We need a screen against mains hum round a small audio transformer, made as two equal halves that meet end to end. Measure from the plane where they meet, on the transformer's axis.

The core is 10.4 × 18.2 and reaches 17 mm from that plane. The coil is 19 wide, across the core's narrow side, 10 deep, and reaches 11.3. An end plate starts at 12.96 and is 3.04 thick. Its window, 11.5 × 20.1, lies over the core and must locate this half. The coil's leads leave endways at 7.9 to each side of the axis, so the coil's end must stay open there.

Two uprights stand 22 apart at the coil's sides, and a closing band up to 0.5 thick must still fit inside them. A sleeve of 25.5 bore surrounds everything. The screen is earthed by a soldered wire. Quantity: 600 a year, from ordinary stock, without press dies.

Hum calls for a magnetic metal. Nickel-iron screens better, but from ordinary stock the choice is DC01 steel, 0.46 mm thick, nickel-plated so that it solders and doesn't rust.

One H-shaped blank is cut by laser and folded over a mandrel. An 11 mm strap runs over the end of the core, 17.5 from the joint, and fits the plate's window with 0.25 mm to spare each side. Four wings wrap the coil and stop at 12.8, just short of the plate. Beside the strap the end stays open for the leads.

The wings form an eight-sided section, 20.6 × 19.6. Its 45° faces keep the corners inside the round sleeve, and a 0.46 band still leaves 0.24 mm to each upright. All bends have the same 0.5 mm inner radius. The wings meet at the sides in open 0.3 mm seams, so no welding is needed there.

The part in CadQuery (millimetres):

```python
"""Shield half."""

from math import radians, tan
import cadquery as cq

SHIELD_H = 17.5
SHIELD_W = 20.6
SHIELD_D = 19.6
SHIELD_T = 0.46
STRAP_W, WING_H, BEND_R, SEAM = 11, 12.8, 0.5, 0.3
FACET = SHIELD_W / 2 - STRAP_W / 2 - (BEND_R + SHIELD_T) * tan(radians(22.5))  # legs of the shield's 45 degree faces


def octagon(grow):
    """The shield's section, so much larger all round."""
    return (
        cq.Sketch()
        .rect(SHIELD_W + 2 * grow, SHIELD_D + 2 * grow)
        .vertices()
        .chamfer(FACET + grow * (1 - tan(radians(22.5))))
        .reset()
        .vertices()
        .fillet(BEND_R + SHIELD_T + grow)
        .reset()
    )


# four wings round the coil
wings = (
    cq.Workplane("XY")
    .placeSketch(octagon(0))
    .extrude(WING_H)
    .cut(cq.Workplane("XY").placeSketch(octagon(-SHIELD_T)).extrude(WING_H))
    .cut(cq.Workplane("XY").box(2 * SHIELD_W, SEAM, WING_H, centered=(True, True, False)))
)

# strap over the core
core = (
    cq.Workplane("XY")
    .box(STRAP_W, SHIELD_D - 2 * SHIELD_T, SHIELD_H - SHIELD_T, centered=(True, True, False))
    .edges("|X and >Z")
    .fillet(BEND_R)
)
strap = (
    cq.Workplane("XY")
    .box(STRAP_W, SHIELD_D, SHIELD_H, centered=(True, True, False))
    .edges("|X and >Z")
    .fillet(BEND_R + SHIELD_T)
    .cut(core)
)

result = wings.union(strap)
```
